The underside of a palm-sized servo needs a lid that also keeps the circuit board in place. Take Z up from the lid's outer face and X from its middle toward the lead's end.

The case above meets it at Z 4.5, with an outline of 40.2 × 19.6 and inner side faces 8.8 from the centre line, free of posts and partitions from X -4.4 to 16. Four 2 mm screws on 36.2 × 15.6 clamp it. Their heads are 3.2 across and 1.5 high; the two at the lead's end seat at Z 1.1, the other two at Z 0.

The board is 17 wide, with its underside at Z 8, resting against ribs above it at X 3.5 and 12.5, by the side walls. The motor, 17 across, reaches into the lid: its end cap is at Z 2.7, at X -10.1, with a 5 mm boss 1 high and tabs that reach Z 1.5 at 6 to each side. From each tab a wire 1.1 thick runs toward the lead's end, its underside also at Z 1.5 as far as X -2.7.

A soft grommet, 5.7 × 2.7 in section, crosses the seam at the lead's end, centred at Z 3.6. It must be squeezed by 0.4. Expect dust. Yearly need: 500,000.

The lid only clamps and locates, so a plain moulding in PA6-GF30 with 1.2 mm floor and walls is enough. Its corners are filled out into posts, so each screw clamps solid plastic up to the seam.

Two tongues, 0.9 thick, rise 1.2 past the seam with 0.1 of play inside the case's side walls and centre the lid across its width; lengthwise the screws place it. On them stand tabs opposite the board's ribs, ending at Z 7.7. The 0.3 left under the board keeps the lid from bending it, while the board cannot drop off its ribs.

Up to the seam, each tongue is joined to the lid's own post. Between the tongue's end at X 15.8 and the post at 15.9 there would otherwise be a slot 0.1 wide and 3 deep, too thin for the mould's steel. Above the seam the tongue ends at 15.8, clear of the case's post.

A ring of 7.4 by 5.6 stands behind the motor's end cap, 0.3 short of it, and clears the boss. It catches the motor if it is pushed back, but does not load it when the screws are tight. Over a plain floor the motor's tabs and their wires would also have just 0.3 below them, so they would land together with the end cap and could take the push. The floor is therefore sunk by 0.3 under each tab and its wire, from X -12 to -2 and 2 across, which leaves 0.9 of floor. The tabs then have 0.6 below them, and still 0.3 when the end cap lands on the ring.

The grommet's opening is 2.3 high across the seam, which gives the 0.4 of squeeze. The two sunk screw seats are open to the lid's corners. Closed seats would leave slivers under 0.3 thick toward the end wall and the side walls, which would fill badly or break. A separate mouth to each wall would leave a stump under 1 mm across at the corner, so the corner is taken away with them, to the seat's depth.

The model, in build123d:

```python
"""Bottom cover."""

from collections import namedtuple
from math import radians, tan
from build123d import *

LENGTH, WIDTH, CORNER = 40.6, 20, 0.8  # of the case above, at its top, Z 25.7
DRAFT = 0.5
EDGE = 0.5
WALL = 1.2
LOW_SEAM = 4.5
HIGH_SEAM = 25.7
ROOT_RADIUS = 0.35  # where walls meet the floor
SIDE_WALL = 1.35
STAY_X = (3.5, 12.5)
COVER_WALL = 1.2
TONGUE_FROM, TONGUE_TO, TONGUE_THICK, TONGUE_Z, TONGUE_PLAY = -4, 15.8, 0.9, 5.7, 0.1
TAB_WIDE, BOARD_PLAY = 3, 0.3  # tabs that keep the board on its ribs
MOTOR_REST, MOTOR_REST_PLAY = (7.4, 5.6), 0.3  # ring behind the motor's end cap
MOTOR_TAB_Y = 6
GROOVE_FROM, GROOVE_TO, GROOVE_WIDE, GROOVE_DEEP = -12, -2, 2, 0.3  # in the floor, under the motor's tabs and wires
SCREW_PITCH = (36.2, 15.6)
COUNTERBORE, COUNTERBORE_DEEP, COUNTERBORE_MOUTH = 3.4, 1.1, 2.2  # the heads at the lead's end are sunk by 1.1 of their 1.5, in seats open to the lid's corner from half a mouth inside the screw's axis; those at the motor's end stand fully proud
SCREW_HOLE = 2.1
POST_D = 4.4
Teeth = namedtuple("Teeth", "count module shift backlash")
PINION_1 = PINION_2 = Teeth(12, 0.3, 0.3, 0.04)
WHEEL_2 = WHEEL_3 = Teeth(48, 0.3, -0.25, 0.01)
PINION_3, OUTPUT_WHEEL = Teeth(13, 0.4, 0.3, 0.05), Teeth(44, 0.4, -0.3, 0)
OUTPUT_X = 10.3
CENTRE_X = OUTPUT_X - OUTPUT_WHEEL.module * (OUTPUT_WHEEL.count + PINION_3.count) / 2
FAR_X = CENTRE_X - WHEEL_3.module * (WHEEL_3.count + PINION_2.count) / 2
MOTOR_Z = 21.7
MOTOR_LONG = 19
BOARD_Z = 8
LEAD_Z = 3.6
GROMMET_NECK = (5.7, 2.7)
GROMMET_SQUEEZE = 0.4  # the closed case presses the neck onto the ribbon
UP = (Align.CENTER, Align.CENTER, Align.MIN)
RIM_INSET = (HIGH_SEAM - LOW_SEAM) * tan(radians(DRAFT))  # the middle case narrows toward the base
END_WALL_X = LENGTH / 2 - RIM_INSET


def level(z):
    return Plane.XY.offset(z)


def drafted(outline, start, end, angle=DRAFT, round_at=None):
    """The outline raised from one height to another, narrowing on its way (widening, at a negative angle), its edge rounded at one of them."""
    way = (0, 0, 1 if end > start else -1)
    with BuildPart() as prism:
        extrude(level(start) * outline, abs(end - start), dir=way)
        walls = [face for face in prism.faces() if abs(face.normal_at().Z) < 0.5]
        draft(walls, Plane((0, 0, start), z_dir=way), angle)
        if round_at is not None:
            fillet(prism.edges().filter_by_position(Axis.Z, round_at - 0.01, round_at + 0.01), ROOT_RADIUS)
    return prism.part


def case_outline(inset=0):
    with BuildSketch() as outline:
        RectangleRounded(LENGTH - 2 * inset, WIDTH - 2 * inset, max(CORNER - inset, 0.3))
    return outline.sketch


def room_outline(wall, post=POST_D):
    """The inside of the case, less the four screw posts, each filled out into its corner."""
    with BuildSketch() as room:
        Rectangle(LENGTH - 2 * wall, WIDTH - 2 * wall)
        with GridLocations(SCREW_PITCH[0] + post, SCREW_PITCH[1] + post, 2, 2):
            RectangleRounded(2 * post, 2 * post, post / 2, mode=Mode.SUBTRACT)
    return room.sketch


def grommet_notch():
    with BuildPart() as notch:
        with Locations((END_WALL_X, 0, LEAD_Z)):
            Box(4 * WALL, GROMMET_NECK[0], GROMMET_NECK[1] - GROMMET_SQUEEZE)
    return notch.part


tongue_y = WIDTH / 2 - SIDE_WALL + RIM_INSET - TONGUE_PLAY  # outer face, inside the middle case's rim
with BuildPart() as cover:
    add(drafted(case_outline(RIM_INSET), LOW_SEAM, 0))
    fillet(cover.edges().group_by(Axis.Z)[0], EDGE)
    add(drafted(room_outline(RIM_INSET + COVER_WALL), LOW_SEAM, WALL, round_at=WALL), mode=Mode.SUBTRACT)

    # Tongues locate the cover; their tabs keep the board on its ribs
    for side in (-1, 1):
        with BuildSketch(level(WALL)):
            with Locations(((TONGUE_FROM + TONGUE_TO) / 2, side * (tongue_y - TONGUE_THICK / 2))):
                Rectangle(TONGUE_TO - TONGUE_FROM, TONGUE_THICK)
        extrude(amount=TONGUE_Z - WALL, taper=DRAFT)
        with BuildSketch(level(WALL)):
            with Locations((TONGUE_TO, side * (tongue_y - TONGUE_THICK / 2))):
                Rectangle(TONGUE_THICK, TONGUE_THICK)  # joins the tongue to the screw post, up to the seam
        extrude(amount=LOW_SEAM - WALL, taper=DRAFT)
        with BuildSketch(level(TONGUE_Z)):
            with Locations([(x, side * (tongue_y - TONGUE_THICK / 2)) for x in STAY_X]):
                Rectangle(TAB_WIDE, TONGUE_THICK - TONGUE_PLAY)
        extrude(amount=BOARD_Z - BOARD_PLAY - TONGUE_Z, taper=DRAFT)

    with BuildSketch(level(WALL)):
        with Locations((FAR_X, 0)):
            Circle(MOTOR_REST[0] / 2)
            Circle(MOTOR_REST[1] / 2, mode=Mode.SUBTRACT)
    extrude(amount=MOTOR_Z - MOTOR_LONG - MOTOR_REST_PLAY - WALL)

    # Grooves that keep the motor's tabs and wires off the floor when its end cap lands on the ring
    with BuildSketch(level(WALL)):
        with Locations(((GROOVE_FROM + GROOVE_TO) / 2, 0)), GridLocations(0, 2 * MOTOR_TAB_Y, 1, 2):
            Rectangle(GROOVE_TO - GROOVE_FROM, GROOVE_WIDE)
    extrude(amount=-GROOVE_DEEP, mode=Mode.SUBTRACT)
    with GridLocations(*SCREW_PITCH, 2, 2):
        Cylinder(SCREW_HOLE / 2, LOW_SEAM, align=UP, mode=Mode.SUBTRACT)
    with BuildSketch():
        with Locations((SCREW_PITCH[0] / 2, 0)), GridLocations(0, SCREW_PITCH[1], 1, 2):
            Circle(COUNTERBORE / 2)
        with Locations(((SCREW_PITCH[0] + COUNTERBORE) / 2, 0)), GridLocations(0, SCREW_PITCH[1] + COUNTERBORE, 1, 2):
            Rectangle(COUNTERBORE + COUNTERBORE_MOUTH, COUNTERBORE + COUNTERBORE_MOUTH)  # out past the lid's corner
    extrude(amount=COUNTERBORE_DEEP, mode=Mode.SUBTRACT)
    add(grommet_notch(), mode=Mode.SUBTRACT)

result = cover.part
```
